- The lid of a ball drone's square body, which also carries its light. Datum: ball centre, z up, nose +y; mm.
- Frame: 42 square, top face z −13.3, opening 39.4 square. A notch for the 5 mm camera lens is open at the top of its nose wall.
- Body screws: four, 1.7 × 6.5, from below at (±17, ±6.5). Heads seat at z −27; the lower body's bosses end at z −24.2.
- Light board: 30 across, on top, two 1.7 × 5 screws at (0, ±7.5). Three leads pass down near (−4, −3).
- Dome: 36 across, three hooks 4 wide at 60°, 180° and 300°, radius 16.8 to 18.7, gripping 8 below its rim.
- Pressure sensor at (7.7, 11.7): 4 mm of foam on the board at z −24, to be squeezed by 1.
- Rotor blades pass over the corners, down to z −10.
- Indoors, 30,000 a year.

Blades pass over the corners, so the lid has to be flat and thin: a 1.2 mm ABS plate, its top at z −12.1, which leaves at least 2 mm under them. Everything else hangs below it, along the pull of a plain two-plate mould.

Four bosses reach down to z −24.05. They stop 0.15 mm short of the lower body's, so that the screws clamp the frame between the two rims and not boss on boss. Seven short lips enter the frame's opening with about 0.1 mm of play.

Each hook of the dome drops through a slot and grips the lower edge of a rib behind it, 7.8 mm below the top face. That leaves 0.2 mm of play, and gives the hook a long, soft spring. Two more bosses take the light board's screws, and a slot passes its leads.

A tongue closes the notch over the lens. A 4 mm tube ends at z −21, 3 mm over the board, and so presses the 4 mm foam by 1 mm; its 1.8 mm bore is blind, and keeps the wall to about 1.1 mm.

The model, in CadQuery:

```python
"""Deck."""

import math
import cadquery as cq

SEAM_Z = 15  # the seam of the ball-shaped cage around the drone zigzags this far above and below the ball's centre
POCKET_H = 1.7
DRAFT, SHUT_DRAFT, DEEP_DRAFT = 1, 3, 0.6
WALL = 1.2
PLAY, LEAD_IN = 0.15, 0.3
BOSS = 3.8
PILOT = 1.35
SHORT_SCREW = 5
FRAME_TOP = -SEAM_Z + POCKET_H
BODY, BODY_R, BODY_WALL = 42, 2.5, 1.3
LENS_D = 5
DECK_TOP = FRAME_TOP + WALL
DOME_R, DOME_WALL = 18, 1.2
HOOK_W, HOOK_L, BARB, HOOK_PLAY, HOOK_BEARING = 4, 8, 0.6, 0.2, 60
BODY_SCREWS = [(x, y) for x in (-17, 17) for y in (-6.5, 6.5)]
BOSS_JOINT_Z = -24.2
BOSS_SHORT = 0.15  # the rims grip the frame before the bosses meet
LIGHT_SCREWS = [(0, -7.5), (0, 7.5)]
BOARD_TOP = -24
LIGHT_SOCKET = (-4.2, -11.25)
LIGHT_LEAD_Y = -3
BAROMETER = (7.7, 11.7)
FOAM_T = 4
FOAM_SQUEEZE = 1
INSIDE = BODY / 2 - BODY_WALL


def lean(height, draft=DRAFT):
    return abs(height) * math.tan(math.radians(draft))


def oblong(x0, x1, y0, y1, radius=0):
    plan = cq.Sketch().push([((x0 + x1) / 2, (y0 + y1) / 2)]).rect(abs(x1 - x0), abs(y1 - y0)).reset()
    if radius:
        plan = plan.vertices().fillet(radius).reset()
    return plan


def square(half, radius=0):
    return oblong(-half, half, -half, half, radius)


def disc(d, x=0, y=0):
    return cq.Sketch().push([(x, y)]).circle(d / 2).reset()


def drafted(plan, wide, narrow, draft=DRAFT):
    """The plan, full size at height wide, drawn in by the draft toward height narrow."""
    prism = cq.Workplane("XY").placeSketch(plan).extrude(abs(narrow - wide), taper=draft)
    if narrow < wide:
        prism = prism.mirror("XY")
    return prism.translate((0, 0, wide))


def pilot_hole(x, y, mouth, floor, d=PILOT):
    countersink = drafted(disc(d + 2 * LEAD_IN, x, y), mouth, mouth + math.copysign(0.6, floor - mouth), 35)
    return drafted(disc(d + 0.05, x, y), mouth, floor, 0.5).union(countersink)


def around(shape):
    """The shape at each of the dome's three hooks."""
    return [shape.rotate((0, 0, 0), (0, 0, 1), HOOK_BEARING + 120 * k) for k in range(3)]


def deck_openings():
    """Slots for the dome's hooks, and the hole for the light lead."""
    slot = drafted(oblong(DOME_R - DOME_WALL - BARB - 0.2, DOME_R + 0.15, -HOOK_W / 2 - 0.2, HOOK_W / 2 + 0.2), DECK_TOP, FRAME_TOP)
    lead = drafted(oblong(LIGHT_SOCKET[0] - 3.2, LIGHT_SOCKET[0] + 3.2, LIGHT_LEAD_Y - 2, LIGHT_LEAD_Y + 1.6, 0.8), DECK_TOP, FRAME_TOP)
    return around(slot) + [lead]


lip = INSIDE - 0.1
deck = drafted(square(BODY / 2 - lean(WALL), BODY_R), FRAME_TOP, DECK_TOP, SHUT_DRAFT)
deck = deck.faces(">Z").edges().chamfer(0.4)

# Lips that enter the frame
for x, side in ((-3.5, -1), (12, -1), (12, 1)):
    deck = deck.union(drafted(oblong(x - 2, x + 2, side * lip, side * (lip - WALL)), FRAME_TOP, FRAME_TOP - 1.5, SHUT_DRAFT))
for side in (-1, 1):
    for y in (-11.5, 11.5):
        deck = deck.union(drafted(oblong(side * lip, side * (lip - WALL), y - 1.5, y + 1.5), FRAME_TOP, FRAME_TOP - 1.5, SHUT_DRAFT))

for x, y in BODY_SCREWS:
    deck = deck.union(drafted(disc(BOSS + 0.1, x, y), FRAME_TOP, BOSS_JOINT_Z + BOSS_SHORT, DEEP_DRAFT))
    deck = deck.cut(pilot_hole(x, y, BOSS_JOINT_Z + BOSS_SHORT, FRAME_TOP - 0.5))
for x, y in LIGHT_SCREWS:
    deck = deck.union(drafted(disc(BOSS, x, y), FRAME_TOP, DECK_TOP - SHORT_SCREW - 1))
    deck = deck.cut(pilot_hole(x, y, DECK_TOP, DECK_TOP - SHORT_SCREW))

hook_stop = drafted(oblong(DOME_R + 0.15, DOME_R + 1.3, -HOOK_W / 2 - 0.5, HOOK_W / 2 + 0.5), FRAME_TOP, DECK_TOP - HOOK_L + HOOK_PLAY, DEEP_DRAFT)
for stop in around(hook_stop):
    deck = deck.union(stop)
for opening in deck_openings():
    deck = deck.cut(opening)

# A tongue that closes the notch over the lens, and a tube that presses the barometer's foam
deck = deck.union(drafted(oblong(-LENS_D / 2 - 0.35, LENS_D / 2 + 0.35, INSIDE + 0.05, BODY / 2 - PLAY), FRAME_TOP, FRAME_TOP - 1.6, SHUT_DRAFT))
foam_top = BOARD_TOP + FOAM_T - FOAM_SQUEEZE
deck = deck.union(drafted(disc(4, *BAROMETER), FRAME_TOP, foam_top, DEEP_DRAFT))
deck = deck.cut(drafted(disc(1.8, *BAROMETER), foam_top, FRAME_TOP, DEEP_DRAFT))

result = deck
```
